A manipulator's outer arm is a downward-open channel of 3 mm sheet, 130 to 131.2 mm wide and 135 mm deep, that hangs from an elbow spindle. The saddle sits on the channel and spreads the spindle's 1.0 kN m into it. Taking x along the arm from the elbow's axis, the spindle has a 116 mm flange, a 55.7 mm spigot 4 mm long, and six M10 threads on a 92 mm circle, screwed from below. Inside the channel a 10 mm backing plate offers M8 threads at x = −56 and 128, y = ±45. A brake caliper sweeps 12.5 mm above the channel's top, bolt heads included, and a screw head begins at x = 151. Sixty a year, indoors.

The M8 rows are 184 mm apart, so 1.0 kN m becomes 5.4 kN up at one end and down at the other. A flat 5 mm plate alone would bend at the spindle's flange: 5.4 kN x 70 mm on 590 mm³ is over 600 MPa. Thicker plate doesn't help enough: 7 mm and a 5.3 mm bolt head would fill the 12.5 mm under the caliper, and still see over 300 MPa.

So the stiffness comes from folding. Two 106 mm legs run down the channel's sides, and alone they take the moment at 1.0 kN m/18,700 mm³ = 53 MPa. They stand 131.8 mm apart inside, enough for the widest channel. The saddle runs from x = −70 to 145, clear of the next screw head. A 56 mm hole takes the spindle's spigot. Mild steel, laser cut, folded and zinc plated, is enough.

The model, in CadQuery:

```python
"""Saddle."""

import cadquery as cq

SIDES = (-1, 1)
CLEAR = {4: 4.5, 5: 5.5, 6: 6.6, 8: 9, 10: 11, 12: 13.5, 16: 17.5}
SPINDLE_2_PCD = 92
PILOT_D = 56
CHANNEL_W = 130
SADDLE_X, SADDLE_T, SADDLE_H = (-70, 145), 5, 106
SADDLE_BOLTS = [(x, side * 45) for x in (-56, 128) for side in SIDES]
FOLD_PLAY = 1.2


def block(width, top, r):
    """Block over the saddle's length, from the foot of its legs up to top, with its upper long edges rounded."""
    return (
        cq.Workplane("XY", origin=(SADDLE_X[0], 0, -SADDLE_H))
        .box(SADDLE_X[1] - SADDLE_X[0], width, SADDLE_H + top, centered=(False, True, False))
        .edges("|X and >Z")
        .fillet(r)
    )


inside = CHANNEL_W + 1.5 * FOLD_PLAY
saddle = (
    block(inside + 2 * SADDLE_T, SADDLE_T, 2 * SADDLE_T)
    .cut(block(inside, 0, SADDLE_T))
    .faces(">Z")
    .workplane(origin=(0, 0, 0))
    .hole(PILOT_D)
    .polarArray(SPINDLE_2_PCD / 2, 0, 360, 6)
    .hole(CLEAR[10])
    .pushPoints(SADDLE_BOLTS)
    .hole(CLEAR[8])
)

result = saddle
```
